A rail at each end of a field robot carries its upper body and locates the skin. Its outer face is 2300 mm long and meets the long sides' rails at right angles, flush; it shows as a band 50 mm high between the lower skin, held by M6 screws from below at ±420, ±625 and ±725 from the middle, and the upper skin, which drops over M5 screw heads on top at ±420, ±725 and ±1060. All these lie 22 mm in from the outer face. Plates from the lower frame, which begins 70 mm in, support it at 0 and ±870, and 40 mm square posts at ±583 each press down with up to 1 kN over bumps. It stands in the weather; 24 a year.

The skins fix the height at 50 mm, so I use S235 tube 50 × 50 × 3. A post's 1 kN stands between supports 870 mm apart, 287 from the nearer. It makes 1 × 583 × 287 ÷ 870 = 192 N m, or about 25 MPa.

Both ends are sawn at 45°, so the four rails close into a ring with no open tube ends to let in water, and the band runs round the corner unbroken.

A 3 mm wall is thin for the threads that hold the skin. The underside therefore has six 9 mm holes for M6 rivet nuts, and the top six 7 mm holes for M5 ones. They are drilled in a jig, because the skins' holes have to find them. The outer face has no holes, because it lies in the open band and the ring has no drain. Through an 11 mm hole at mid-height, rain could stand 16.5 mm deep inside and rust the tube from there. The long sides' rails share the ring's inside, so I ask their designer to leave out the 11 mm hole at each ±917 in their outer faces. The rivet nuts' holes are vent enough for welding and coating. The rail is powder coated after welding.

The model, in build123d:

```python
"""Short waist."""

from functools import cache
from build123d import *

WIDTH = 2400
FRAME_INSET, WAIST = 50, (50, 50, 3)
FLANGE_SCREW = 72
SHORT_FASCIA_SCREWS = ((-420, 420), (625, 725))
SHORT_PINS = ((-420, 420), (725, 1060))
UP = (0, 0, 1)
DOWN = (0, 0, -1)
UNDER = (Align.CENTER, Align.CENTER, Align.MAX)
RIVET_NUT = {5: (7, 11), 6: (9, 13), 8: (11, 15), 10: (13, 18)}  # hole, and length as set


def aim(point, way):
    """A place at the point, with its -z along the way of the drill or screw."""
    return Plane(origin=point, z_dir=-Vector(way)).location


def peg(d, length, way, points, mode=Mode.ADD):
    with Locations(*[aim(p, way) for p in points]):
        Cylinder(d / 2, length, align=UNDER, mode=mode)


def drill(d, depth, way, points):
    peg(d, depth, way, points, Mode.SUBTRACT)


def tube(size, length, mitred=False):
    """A stock hollow section along x, its middle at the origin; mitres shorten the +y side."""
    w, h, wall = size
    with BuildSketch(Plane.YZ, mode=Mode.PRIVATE) as section:
        RectangleRounded(w, h, 2 * wall)
        RectangleRounded(w - 2 * wall, h - 2 * wall, wall, mode=Mode.SUBTRACT)
    extrude(section.sketch, length / 2, both=True)
    for side in (-1, 1) if mitred else ():
        split(bisect_by=Plane(origin=(side * length / 2, -w / 2, 0), z_dir=(side, 1, 0)), keep=Keep.BOTTOM)


def both_sides(values):
    return [s * v for v in values for s in (-1, 1)]


def skin_stations(fixings):
    return [*fixings[0], *both_sides(fixings[1])]


def waist_rail(side, screws, pins):
    with BuildPart() as rail:
        tube(WAIST, side - 2 * FRAME_INSET, mitred=True)
        y = FLANGE_SCREW - FRAME_INSET - WAIST[0] / 2
        drill(RIVET_NUT[6][0], WAIST[2], UP, [(x, y, -WAIST[1] / 2) for x in skin_stations(screws)])
        drill(RIVET_NUT[5][0], WAIST[2], DOWN, [(x, y, WAIST[1] / 2) for x in skin_stations(pins)])
    return rail.part


@cache
def make_short_waist():
    return waist_rail(WIDTH, SHORT_FASCIA_SCREWS, SHORT_PINS)


result = make_short_waist()
```
